- Ties together the tops of two blade pivots on a drone's rotor, and keeps the blades on them.
- Datum: the rotor's axis.
- Pivots: 12 mm posts at x ±40, flat on top, each threaded M5. A ring 46 mm across stands between them at the same height.
- A disc spring, 25 mm across, lies round each post and pushes up with 490 N.
- The blades pull the posts apart, at worst with 3.8 kN each if this piece took it all. The posts stand 10.2 mm high, in one piece with the hub below, and the pull acts 4.5 mm up.
- The blade roots below are rounded to 14 mm radius and swing about the posts.
- It spins at up to 4,000 rpm, in spray.
- We need 12,000 a year.

This is a flat link, so I stamp it: one stroke of a compound die pierces both holes and blanks the outline together, which keeps their spacing constant from piece to piece. The number pays for the die.

The outline is 108 x 28 mm with round ends. The ends match the blade roots, and they cover the 25 mm springs with 1.5 mm to spare all round.

The holes are 5.5 mm at 80 mm spacing. Beside a hole 22.5 mm of width is left. At 2.5 mm thickness that gives 56 mm², and the full 3.8 kN makes 68 MPa, against a yield near 190 MPa for 5052-H32. The screw presses harder on the hole's edge: over 5 x 2.5 mm the full pull would make 304 MPa and could stretch the hole. But the blades pull at 4.5 of the posts' 10.2 mm, so at most 44% reaches the plate. That is 1.7 kN, or 134 MPa at the hole's edge, which it bears. This alloy also stands up well to wet chemicals. Tumbling takes off the burr, and anodising follows.

The model, in FreeCAD:

```python
"""Prop plate."""

import FreeCAD as App
import Part
from FreeCAD import Vector

HUB_END = 14
PIVOT = 40
PLATE_T = 2.5

outline = Part.Wire([
    Part.LineSegment(Vector(-PIVOT, -HUB_END, 0), Vector(PIVOT, -HUB_END, 0)).toShape(),
    Part.Arc(Vector(PIVOT, -HUB_END, 0), Vector(PIVOT + HUB_END, 0, 0), Vector(PIVOT, HUB_END, 0)).toShape(),
    Part.LineSegment(Vector(PIVOT, HUB_END, 0), Vector(-PIVOT, HUB_END, 0)).toShape(),
    Part.Arc(Vector(-PIVOT, HUB_END, 0), Vector(-PIVOT - HUB_END, 0, 0), Vector(-PIVOT, -HUB_END, 0)).toShape(),
])
plate = Part.Face(outline).extrude(Vector(0, 0, PLATE_T))
for x in (PIVOT, -PIVOT):
    plate = plate.cut(Part.makeCylinder(5.5 / 2, PLATE_T, Vector(x, 0, 0)))

result = plate
Part.show(result)
```
